One end of an electric gripper needs a guard, so that chips and parts don't strike the slide in which its jaws run.

Looking at that end, x = 0 is the gripper's middle and z = 0 the robot's tool face, with z negative toward the fingers. The face is flat, 58 mm wide, and reaches down to z = -86. The slide behind it ends at z = -93. The guard should cover that and stop above z = -105, where the fingers start to work. A bracket occupies the same face down to z = -24. The gripper offers two M3 threads, 13 mm deep, at x = ±14, z = -32.

Allow for a 50 N knock on the free end. Oil mist is normal. 4,000 a year.

A flat plate does this. It bolts to a flat face and has nothing to reach round, so it needs no bend. I laser-cut it from 3 mm 5052-H32, which stands up to oil mist, and coat it black.

It is 52 mm wide, 3 mm inside the gripper's edge on each side. It starts at z = -24.5, just clear of the bracket, and is 76 mm long, so it ends at z = -100.5. That covers the slide by 7.5 mm and leaves the fingers free.

The gripper backs it down to z = -86, so only 14.5 mm stands free to bend inward. A 50 N knock at the tip bends it with 725 N mm. Over a section modulus of 52 × 3² / 6 = 78 mm³ that is 9 MPa. A knock outward is worse, for then only the screws hold the plate, 68.5 mm from the tip. That makes 3425 N mm over (52 - 2 × 3.4) × 3² / 6 = 68 mm³, or about 50 MPa. 5052-H32 yields at about 190 MPa, so it won't stay bent either way. The plate then prises on its top edge, 7.5 mm above the screws, and pulls each with 50 × 76 / 7.5 / 2 = 253 N, which an M3 bears easily. Two 3.4 mm holes take the M3 screws, and the corners are rounded to 2 mm.

CAD program (CadQuery, mm):

```python
"""Shield, drawn lying flat: y here is the z of the gripper's end, and the back that meets the gripper lies at z = 0."""

import cadquery as cq

CLEAR = {2: 2.4, 2.5: 2.9, 3: 3.4, 4: 4.5, 5: 5.5, 6: 6.6}
LIP_DEPTH = 24
SHIELD = (52, 76, 3)
SHIELD_SCREWS = [(-14, -32), (14, -32)]  # x, z

shield = (
    cq.Workplane("XY")
    .center(0, -LIP_DEPTH - 0.5 - SHIELD[1] / 2)
    .rect(*SHIELD[:2])
    .extrude(SHIELD[2])
    .edges("|Z")
    .fillet(2)
)
screw_holes = (
    cq.Workplane("XY")
    .pushPoints(SHIELD_SCREWS)
    .circle(CLEAR[3] / 2)
    .extrude(SHIELD[2])
)

result = shield.cut(screw_holes)
```
